Each wheel axle of a small outdoor robot turns in a sealed 6205 bearing (25 x 52 x 15 mm), which must be held on the outside of the hull, located both ways along the axle and removable outward. With the hull wall's outer face as datum, the wall and the plate behind it offer a 62 H8 bore 11 mm deep, which narrows to size over its first 4.5 mm from a 65.3 mm mouth, and four M5 threads at ±26.2 mm about the axis; the bearing's inner face must lie 1 mm inside the datum, and a flat cover with a 1 mm ring under it closes the outer side with the same four screws. The 150 made each year have to carry 5.9 kN radially in a kerb strike and keep rain out of the bore.

The part is round about one axis, so it is turned from 6061-T6 bar, which stands the weather bare. The screw holes are drilled in a jig.

The 52 mm seat is 16 mm deep: 15 for the bearing and 1 for the cover's ring. It ends at a 46 mm shoulder, which bears on the outer ring alone and stays clear of the inner one, 33.6 mm across. With the bearing 1 mm inside the wall's face, the flange comes out 15 mm thick, and the bearing sits almost wholly within it.

The pilot is 61.96 mm and reaches through the bore's 11 mm, so it and not the screws takes the 5.9 kN. Past the taper it bears only on the 2.3 mm between its groove and its end chamfer, at 5900 / (62 x 2.3) = 41 MPa; the plate's 5052-H32 yields at about 160. Its O-ring groove starts 5 mm in, just past the bore's taper. At 1.55 mm deep it squeezes a 2 mm cord by about 0.4 mm.

The flange is 86 mm across, which leaves 3.2 mm of metal outside the 5.5 mm screw holes.

CAD program (FreeCAD, mm):

```python
"""Bearing housing. Its pilot passes the hull wall and sits in the plate behind it, the doubler."""

from math import cos, radians, sin

import FreeCAD as App
import Part
from FreeCAD import Vector

WALL = 3
DOUBLER = 8
CLEAR = {3: 3.4, 4: 4.5, 5: 5.5, 6: 6.6, 8: 9}
LEAD_IN = 0.5


def polar(r, angle):
    return Vector(r * cos(radians(angle)), r * sin(radians(angle)), 0)


def pairs(x, y):
    return [(i * x, j * y) for j in (-1, 1) for i in (-1, 1)]


def four_on(circle):
    corner = polar(circle / 2, 45)
    return pairs(corner.x, corner.y)


HULL_HALF = 225
WHEEL_BEARING = dict(bore=25, d=52, width=15, ring=33.6, corner=1.1)  # 6205-2RS, held both ways
HOUSING_D, HOUSING_FLANGE, HOUSING_PILOT, HOUSING_SHOULDER, HOUSING_SCREWS = 86, 15, 62, 46, four_on(74)
HOUSING_GROOVE = (5, 2.7, 1.55)  # from the flange, width and depth for an O-ring 58 x 2, squeezed 21%
BEARING_SHIM = (42, 52, 1)
PILOT_FIT = 0.04  # pilots f7 in bores H8, which are cut in line after welding
COLLAR_W = HULL_HALF + HOUSING_FLANGE - BEARING_SHIM[2]
OUTER_BEARING_W = COLLAR_W - WHEEL_BEARING["width"]


def turned(points):
    """A half section revolved about z, from (radius, z) points."""
    corners = [Vector(r, 0, z) for r, z in points]
    section = Part.Face(Part.makePolygon(corners + corners[:1]))
    return section.revolve(Vector(0, 0, 0), Vector(0, 0, 1), 360)


def housing_outlines():
    """Outside from the pilot's end and bore from the flange's face, as (radius, z); the flange sits on z = 0."""
    pilot, flange, seat, back = (HOUSING_PILOT - PILOT_FIT) / 2, HOUSING_D / 2, WHEEL_BEARING["d"] / 2, -WALL - DOUBLER
    floor, top, c = OUTER_BEARING_W - HULL_HALF, HOUSING_FLANGE, LEAD_IN
    return ([(pilot - 1, back), (pilot, back + 1), (pilot, 0), (flange - c, 0), (flange, c), (flange, top - c), (flange - c, top)],
            [(seat + c, top), (seat, top - c), (seat, floor), (HOUSING_SHOULDER / 2, floor), (HOUSING_SHOULDER / 2, back)])


outside, bore = housing_outlines()
(near, width, depth), pilot = HOUSING_GROOVE, outside[1][0]
housing = turned(outside + bore)
groove = turned([(pilot, -near), (pilot - depth, -near), (pilot - depth, -near - width), (pilot, -near - width)])
housing = housing.cut(groove)
for x, y in HOUSING_SCREWS:
    housing = housing.cut(Part.makeCylinder(CLEAR[5] / 2, HOUSING_FLANGE, Vector(x, y, 0)))

result = housing.removeSplitter()
Part.show(result)
```
